- A lamp or small camera on an underwater vehicle's bow hangs from this part and is tilted by hand, then locked with one screw.
- Datum: the axis of the bar that the clamp grips. The clamp's aluminium foot is 56 × 56 mm, and its underside is 15.5 mm below that axis.
- The lamp has a side boss of Ø20 with an M6 thread 11 mm deep; the screw is M6 × 16. The body is Ø56, and its tilt axis must lie at least 50 mm below the foot.
- Worst load: someone on deck holds on to the lamp, 200 N sideways at the height of its tilt axis.
- Seawater.
- 30 a year.

A flat tongue does everything asked. I cut it from 8 mm 6061 plate and weld it under the foot, which saves screws in a small space; it is coated afterwards.

The tilt hole is 83 mm below the bar's axis, 67.5 mm under the foot, so the Ø56 body has room to tilt. The tongue is 24 mm wide with a round end about the hole, which covers the Ø20 boss at any tilt.

A Ø6.6 hole passes the M6 screw. With 8 mm of plate, 8 mm of the screw is left for the boss's thread.

A pull of 200 N on 67.5 mm makes 13.5 N m. On a 24 × 8 section that is 53 MPa at the root, where the weld softens the metal, so I don't go thinner.

The part in CadQuery (millimetres):

```python
"""Clamp lug. Welded under the clamp's foot; a lamp or camera tilts on its hole and is clamped there."""

import cadquery as cq

CLAMP_T = 15
CLAMP_LUG = (8, 24)
CLAMP_REACH = 83
CLEAR = {3: 3.4, 4: 4.5, 5: 5.5, 6: 6.6, 8: 9}

lug = (
    cq.Workplane("XY")
    .workplane(offset=-CLAMP_LUG[0] / 2)
    .moveTo(-CLAMP_LUG[1] / 2, -CLAMP_T - 0.5)
    .lineTo(-CLAMP_LUG[1] / 2, -CLAMP_REACH)
    .threePointArc((0, -CLAMP_REACH - CLAMP_LUG[1] / 2), (CLAMP_LUG[1] / 2, -CLAMP_REACH))
    .lineTo(CLAMP_LUG[1] / 2, -CLAMP_T - 0.5)
    .close()
    .moveTo(0, -CLAMP_REACH)
    .circle(CLEAR[6] / 2)
    .extrude(CLAMP_LUG[0])
)

result = lug
```
